Needed: 300 a year of the piece that holds a speed sensor's circuit board inside a pump drive's frame.

- Two frame plates stand 36 mm apart. The piece goes in sideways after they are fixed.
- Datum: the rear plate's inner face, midway between its two screws.
- The rear plate offers two M3 countersunk screws, 13 mm apart in height, reaching 4 mm past its face. The front plate offers none.
- The board and its optical switch are held by two M2.5 screws, 7.65 and 26.65 mm from the rear plate and 10.2 mm above the datum. The screws come from the shaft side and pass 5 mm spacers.
- A disc turns in the switch's 3.1 mm gap and must stay clear.
- Load: a board of a few grams, 10 g knocks. Dry, indoors.

The plate has to slip into a closed 36 mm frame, so I make it 35.8 mm long. Only the rear plate has screws for it, so it stands out from there as a short cantilever. With a few grams on it, stiffness is no concern.

The thickness follows from the end threads. M3 tapped into the edge of a 4.5 mm plate leaves 0.75 mm of metal on each side, and I don't want less. The threads run 6 mm deep. The 30 mm width takes both end screws and leaves 3.5 mm of metal beyond the board's M2.5 threads, which go right through.

I mill it from aluminium 6061, face it to thickness and tap the end in a jig. A bent bracket would be lighter, but its bend angle would move the switch against the disc. Here the milled end face sets the plate square.

The part in CadQuery (millimetres):

```python
"""Side plate. The origin is the brief's datum; x runs to the front plate, y points down and z to the shafts."""

import math
import cadquery as cq

MOTOR_PLATE_T = 4
BAY = 36
BELT_PITCH, BELT_TEETH = 2, 100
MOTOR_TEETH, PINION_TEETH, WHEEL_TEETH = 20, 16, 64  # counts
BELT_STRETCH = {MOTOR_TEETH: 0, PINION_TEETH: 0.2}  # by the bored centres: about 35 N a run on the output belt, 18 at the least


def polar(radius, degrees, centre=(0, 0)):
    return (centre[0] + radius * math.cos(math.radians(degrees)), centre[1] + radius * math.sin(math.radians(degrees)))


def pitch_radius(teeth):
    return teeth * BELT_PITCH / (2 * math.pi)


def belt_span(small):
    """Centre distance, slant of the runs (radians) and unstretched length of one run, from a small pulley to a large one."""
    r1, r2, centres = pitch_radius(small), pitch_radius(WHEEL_TEETH), 50
    for _ in range(30):
        slant = math.asin((r1 - r2) / centres)
        run = (BELT_PITCH * BELT_TEETH - r1 * (math.pi + 2 * slant) - r2 * (math.pi - 2 * slant)) / 2
        centres = (run + BELT_STRETCH[small] / 2) / math.cos(slant)
    return centres, slant, run


BELT2_HEADING, BELT1_HEADING = 71, -72.5  # countershaft to pump, motor to countershaft
COUNTER = polar(-belt_span(PINION_TEETH)[0], BELT2_HEADING)
MOTOR = polar(-belt_span(MOTOR_TEETH)[0], BELT1_HEADING, COUNTER)
SIDE_T, SIDE_W, SIDE_CENTRE, SIDE_PITCH, SIDE_THREAD_L = 4.5, 30, (-66.75, -11.5), 13, 6
SIDE_L = BAY - 0.2  # slides sideways into the closed frame
X_DISC = 21
DISC_T = 0.3
OPTO_PITCH = 19
X_OPTO = X_DISC + DISC_T / 2
BOARD_HOLES = [(-OPTO_PITCH / 2, 0), (OPTO_PITCH / 2, 0)]
SIDE_HOLES = [(X_OPTO + u - MOTOR_PLATE_T, SIDE_CENTRE[1] - MOTOR[1]) for u, _ in BOARD_HOLES]

plate = (
    cq.Workplane("XY")
    .box(SIDE_L, SIDE_W, SIDE_T, centered=(False, True, True))
    .faces(">Z")
    .workplane(origin=(0, 0, 0))
    .pushPoints(SIDE_HOLES)
    .hole(2.5)
    .faces("<X")
    .workplane(origin=(0, 0, 0))
    .pushPoints([(way * SIDE_PITCH / 2, 0) for way in (-1, 1)])
    .hole(3, SIDE_THREAD_L)
)

result = plate
```
